- Supports a vehicle's removable top plate round a tow pin and takes its screws.
- Origin on the pin's axis.
- Below: a bent steel frame, top 6 mm under the plate. In y it is flat only from -45 to 31 mm and then bends down.
- Through the middle rises the pin guide's round flange, 62 mm across, which is fitted after this part.
- The plate has four 8 mm holes at (±32, ±33). M4 screws with 12 mm washers reach 4 mm below its underside.
- The plate is taken off for service, so the threads must last.
- Load: the screws' pull; the towing force doesn't pass through here.
- 400 a year, in a dry hall.

The gap asks for 6 mm, and S235 plate comes in that thickness, so the part is one laser-cut piece with no machining of its faces. It is welded to the frame and zinc-plated with it.

Two of the screws lie at y = 33, past the frame's flat top, so the threads have to be in the pad itself. All 4 mm of each screw's reach engages there, and the tips stay above the frame.

The outline is an 84 mm square with 6 mm corners. That leaves 9 mm or more from each screw's centre to the edge, enough to seat the washers' clamping force.

The middle hole is 64 mm, so the guide's flange drops in with 1 mm to spare all round even if the pad was welded slightly off. Between hole and threads there is still 12 mm of steel.

CAD program (build123d, mm):

```python
"""Deck pad, drawn in its place in the vehicle: the pin's axis is at x = 0, y = 212, and the frame's top at z = 281."""

from math import acos, sin, tan
from build123d import *

DECK_Z = 290
DECK_T = 3
UNDER_DECK = DECK_Z - DECK_T
PIN_Y = 212
PIN_FLANGE = 62
PIN_DECK_SCREWS = [(x, PIN_Y + y) for x in (-32, 32) for y in (-33, 33)]
FRAME_Z = 281
CUT = Mode.SUBTRACT
X, Y, Z = Vector(1, 0, 0), Vector(0, 1, 0), Vector(0, 0, 1)
WAY = {"x": X, "y": Y, "z": Z}


def point(axis, at, spot):
    u, v = spot[:2]
    return Vector({"x": (at, u, v), "y": (u, at, v), "z": (u, v, at)}[axis])


def rectangle(u0, u1, v0, v1, r=0):
    return [(u0, v0, r), (u1, v0, r), (u1, v1, r), (u0, v1, r)]


def window(centre, size, r=0):
    return rectangle(centre[0] - size[0] / 2, centre[0] + size[0] / 2, centre[1] - size[1] / 2, centre[1] + size[1] / 2, r)


def sketch(axis, at, outline):
    """A closed outline. A third number rounds that corner, a negative one chamfers it; "arc" marks a point on an arc."""
    spots, nodes = [point(axis, at, p) for p in outline], []
    for k, corner in enumerate(outline):
        here, r = spots[k], corner[2] if len(corner) > 2 else 0
        if r == "arc" or not r:
            nodes.append((here, r == "arc"))
            continue
        back, on = (spots[k - 1] - here).normalized(), (spots[(k + 1) % len(spots)] - here).normalized()
        half = acos(back.dot(on)) / 2
        reach = r / tan(half) if r > 0 else -r
        bulge = [(here + (back + on).normalized() * (r / sin(half) - r), True)] if r > 0 else []
        nodes += [(here + back * reach, False), *bulge, (here + on * reach, False)]
    edges = []
    for k, (here, on_arc) in enumerate(nodes):
        after, arc_next = nodes[(k + 1) % len(nodes)]
        if on_arc:
            edges.append(Edge.make_three_point_arc(nodes[k - 1][0], here, after))
        elif not arc_next and (after - here).length > 1e-6:
            edges.append(Edge.make_line(here, after))
    return Face(Wire(edges))


def prism(axis, a, b, *outlines, mode=Mode.ADD):
    extrude([sketch(axis, a, o) for o in outlines], amount=abs(b - a), dir=WAY[axis] * (1 if b > a else -1), mode=mode)


def rod(axis, a, b, d, spots=((0, 0),), mode=Mode.ADD):
    with Locations(*[Plane(point(axis, (a + b) / 2, s), z_dir=WAY[axis]) for s in spots]):
        Cylinder(d / 2, abs(b - a), mode=mode)


def holes(axis, a, b, d, spots=((0, 0),)):
    rod(axis, a, b, d, spots, CUT)


with BuildPart() as pad:
    prism("z", FRAME_Z, UNDER_DECK, window((0, PIN_Y), (84, 84), 6))
    holes("z", FRAME_Z, UNDER_DECK, PIN_FLANGE + 2, [(0, PIN_Y)])
    holes("z", FRAME_Z, UNDER_DECK, 4, PIN_DECK_SCREWS)

result = pad.part
```
